A plug connector housing stands on the metal lid of a motor's terminal box. We need the seal between the two, 20,000 a year. It must keep out dust and splashes to IP54 at up to 40 °C, and may meet traces of gear oil.

All sizes are centred on the housing. Its base is 60 x 76 mm outside and 53 x 65 mm inside. Four 11 mm bosses at ±13 mm along and ±36.5 mm across bulge out past the base to ±42 mm. Each has a 7 mm metal pad, 1.5 mm high, that rests on the lid, sets the gap, carries the latching load and conducts earth.

The lid has a punched window of 50 x 54 mm. Six leads rise through it to the plug, and the motor's vibration must not rub them on its edge.

The lid's own screws have 9.5 mm heads. The nearest two stand 36 mm forward and 43 mm to either side; stay clear of them.

Two jobs fall to one piece of rubber: sealing the housing and guarding the leads. It is cut on a steel-rule die from 2 mm NBR, which tolerates gear oil. The pads stop the squeeze at 1.5 mm, or 25 %, so latching the plug can't crush it further.

The window is 44 x 48 mm, 3 mm smaller all round than the lid's. This lip stands between the leads and the punched edge, and saves a separate grommet.

Outside, the frame measures 62 x 86.5 mm. The length gives 1 mm beyond the housing at each end. The width covers the bosses and leaves 3.1 mm of rubber outside the pad holes, enough to cut and handle without tearing. The 5 mm corners pass the lid's nearest screw heads with 1.3 mm to spare.

The four holes are 7.2 mm for the 7 mm pads, which hold the gasket in place during fitting and reach the lid through it.

CAD program (build123d, mm):

```python
"""Connector gasket."""

from build123d import *

LID_WINDOW = (50, 54)
GROMMET = [size - 6 for size in LID_WINDOW]  # the connector gasket's window keeps the wires off the lid's edge
GASKET = 2
HOOD_PAD = 7
HOOD_SIZE = (60, 76, 52)
HOOD_HOLES = [(u, v) for u in (-13, 13) for v in (-36.5, 36.5)]
HOOD_GASKET = (GASKET, (HOOD_SIZE[0] + 2, 86.5, 5, 0), (*GROMMET, 3, 0), [(*p, HOOD_PAD + 0.2) for p in HOOD_HOLES])


def frame_plate(thickness, outline, window, holes):
    with BuildPart() as plate:
        with BuildSketch():
            RectangleRounded(*outline[:3])
            with Locations((window[3], 0)):
                RectangleRounded(*window[:3], mode=Mode.SUBTRACT)
            for x, y, d in holes:
                with Locations((x, y)):
                    Circle(d / 2, mode=Mode.SUBTRACT)
        extrude(amount=thickness)
    return plate.part


result = frame_plate(*HOOD_GASKET)
```
